The hood covers the place where a 7 mm lead enters a motor, and takes the pull on that lead. It must go on last, over a lead already connected. Datum: seat z = 0, back edge y = 0, centre x = 0; the lead leaves toward +y with its axis at z = 6.2 mm.

- Threads in the seat: M2.5 at (10.3, 4) and (-10.3, 12.3).
- Under the hood: an earth screw at (10.3, 11.3), with a domed head 5.6 mm wide and 3.6 mm high at its top, on a washer 6 mm wide and a lug 0.8 mm thick, whose barrel is 3.1 mm high and reaches to x = 1.8, a connector 0.4 mm high between x = -6 and 6, y = 3 and 9, and another 2.8 mm high between x = -13 and -7.5, y = 2 and 8.
- On the lead: a hexagonal ferrule, 10.5 mm across upright flats and 3.5 mm long, then a grommet with a 1 mm inner lip and a groove 8.6 mm wide for a 1.3 mm wall.
- Pull 50 N; also push and twist.
- Height up to 19 mm; 105 °C; flame-retardant.
- 20,000 a year.

Everything follows from fitting the hood last. The lead's openings are arches open toward the seat, so the hood drops over ferrule and grommet. It also leaves its mould without a slide.

The ferrule is trapped three ways. The front wall, with an 8.6 mm arch, stops a pull. A rib behind the ferrule, open only 7.4 mm, stops a push. The nose's side walls lie close beside the flats and stop a twist.

On its corners the ferrule is 12.1 mm high, so the room is 12.3 mm and the hood 13.6 mm. Walls are 1.3 mm, to suit the grommet's groove.

The box is 30 mm wide and 15.8 mm long, over the connectors and the earth screw; only the 13.4 mm nose runs on to 24.4 mm. Two opposite corners are left out down to 2 mm ears, so the screws are short and in plain reach.

PBT with 30% glass, in a V0 grade, stands the heat and is injection moulded.

The part in FreeCAD (millimetres):

```python
"""Lead hood. Stands on z = 0 with its back at y = 0; the lead leaves toward +y"""

import math

import FreeCAD as App
import Part
from FreeCAD import Vector

DRAFT = 1
LONG_DRAFT = 0.7
SMALL_BREAK = 0.2
CAST_R = 0.8
CLEAR = {2.5: 2.9, 3: 3.4}
HOOD_SCREWS = [(10.3, 4), (-10.3, 12.3)]
HOOD_W, HOOD_BOX_L, HOOD_L, HOOD_H, HOOD_RIDGE_W, HOOD_WALL, HOOD_R = 30, 15.8, 24.4, 13.6, 9.6, 1.3, 1.8
HOOD_NOSE_W, HOOD_EAR_T, HEAD_ROOM, HOOD_HOLE, LEAD_RISE = 13.4, 2, 2.8, 8.6, 6.2
GROMMET_LIP = 1
CRIMP_L = 3.5
LEAD_D = 7


def lean(height, draft):
    return height * math.tan(math.radians(draft))


def drafted(corners, height):
    """A block on z = 0 whose walls lean in; corners are square, (x, y, radius), anticlockwise."""
    points = [Vector(x, y, 0) for x, y, _ in corners]
    up = Vector(0, 0, 1)
    low, high, faces = [], [], []
    for i, (_, _, radius) in enumerate(corners):
        before = (points[i] - points[i - 1]).normalize()
        after = (points[(i + 1) % len(points)] - points[i]).normalize()
        centre = points[i] + (after - before) * radius
        convex = before.cross(after).z > 0
        top_radius = radius + lean(height, LONG_DRAFT) * (-1 if convex else 1)

        # the rounded corner is a quarter of a cone
        start = after * -1 if convex else before
        cone = Part.makeCone(radius, top_radius, height, centre, up, 90)
        cone.rotate(centre, up, math.degrees(math.atan2(start.y, start.x)))
        faces += [f for f in cone.Faces if isinstance(f.Surface, Part.Cone)]

        for arcs, r, z in ((low, radius, 0), (high, top_radius, height)):
            c = centre + up * z
            arcs.append((c - after * r, c + (before - after).normalize() * r, c + before * r))

    # bottom and top
    for arcs in (low, high):
        edges = []
        for i, arc in enumerate(arcs):
            edges.append(Part.LineSegment(arcs[i - 1][2], arc[0]).toShape())
            edges.append(Part.Arc(*arc).toShape())
        faces.append(Part.Face(Part.Wire(edges)))

    # flat walls
    for i in range(len(corners)):
        a, b, c, d = low[i - 1][2], low[i][0], high[i][0], high[i - 1][2]
        faces.append(Part.Face(Part.makePolygon([a, b, c, d, a])))
    return Part.Solid(Part.Shell(faces))


HOOD_FRONT = HOOD_L - HOOD_WALL - lean(LEAD_RISE, LONG_DRAFT)  # the inside of its front wall, at the lead
CRIMP_BACK = HOOD_FRONT - GROMMET_LIP - CRIMP_L


def hood_plan(inset):
    """A box with a narrow nose, and a corner left out for each screw's head."""
    (rear_x, rear_y), (_, front_y) = HOOD_SCREWS
    side, nose, step_x, step_y = HOOD_W / 2 - inset, HOOD_NOSE_W / 2 - inset, rear_x - HEAD_ROOM - inset, rear_y + HEAD_ROOM + inset
    box, end, notch = HOOD_BOX_L - inset, HOOD_L - inset, front_y - HEAD_ROOM - inset
    corners = [(-side, inset), (step_x, inset), (step_x, step_y), (side, step_y), (side, box), (nose, box), (nose, end), (-nose, end), (-nose, notch), (-side, notch)]
    hollow = [(step_x, step_y), (nose, box), (-nose, notch)]
    return [(x, y, CAST_R + inset if (x, y) in hollow else HOOD_R - inset) for x, y in corners]


def hood_body(inset):
    """Gabled; inset gives the room inside."""
    top, ridge = HOOD_H - inset, HOOD_RIDGE_W / 2 - lean(inset, 22.5)
    gable = Part.Face(Part.makePolygon([
        Vector(-ridge - top, 0, 0),
        Vector(ridge + top, 0, 0),
        Vector(ridge, 0, top),
        Vector(-ridge, 0, top),
        Vector(-ridge - top, 0, 0),
    ]))
    return drafted(hood_plan(inset), top).common(gable.extrude(Vector(0, HOOD_L, 0)))


def arch(width, y, length):
    """A notch round the lead, open toward the seat; it lies across y."""
    foot = width / 2 + lean(LEAD_RISE, DRAFT)
    left, right = Vector(-width / 2, y, LEAD_RISE), Vector(width / 2, y, LEAD_RISE)
    sides = Part.makePolygon([left, Vector(-foot, y, 0), Vector(foot, y, 0), right])
    crown = Part.Arc(right, Vector(0, y, LEAD_RISE + width / 2), left).toShape()
    return Part.Face(Part.Wire(sides.Edges + [crown])).extrude(Vector(0, length, 0))


def hood_room():
    """The nose's walls hold the crimp ring's flats against twist; the front wall takes a pull on the lead, and a rib a push."""
    roof = HOOD_H - HOOD_WALL
    slope = lean(roof, LONG_DRAFT)
    x = -HOOD_NOSE_W / 2
    rib = Part.Face(Part.makePolygon([
        Vector(x, CRIMP_BACK - HOOD_WALL, roof),
        Vector(x, CRIMP_BACK - HOOD_WALL + slope, 0),
        Vector(x, CRIMP_BACK - slope, 0),
        Vector(x, CRIMP_BACK, roof),
        Vector(x, CRIMP_BACK - HOOD_WALL, roof),
    ])).extrude(Vector(HOOD_NOSE_W, 0, 0))
    room = hood_body(HOOD_WALL).cut(rib)
    lead = arch(LEAD_D + 2 * SMALL_BREAK, HOOD_BOX_L, CRIMP_BACK + 1 - HOOD_BOX_L)
    hole = arch(HOOD_HOLE, CRIMP_BACK + 1, HOOD_L - CRIMP_BACK)
    return room.fuse(lead).fuse(hole).removeSplitter()


side = HOOD_W / 2
ears = drafted([(-side, 0, HOOD_R), (side, 0, HOOD_R), (side, HOOD_BOX_L, HOOD_R), (-side, HOOD_BOX_L, HOOD_R)], HOOD_EAR_T)
# the body itself fills the two corners without a screw
ears = ears.cut(Part.makeBox(5, 5, HOOD_EAR_T, Vector(-side, 0, 0)))
ears = ears.cut(Part.makeBox(5, 5, HOOD_EAR_T, Vector(side - 5, HOOD_BOX_L - 5, 0)))

hood = hood_body(0).fuse(ears).removeSplitter()
hood = hood.cut(hood_room())
for x, y in HOOD_SCREWS:
    hood = hood.cut(Part.makeCylinder(CLEAR[2.5] / 2, HOOD_EAR_T, Vector(x, y, 0)))

result = hood.removeSplitter()
Part.show(result)
```
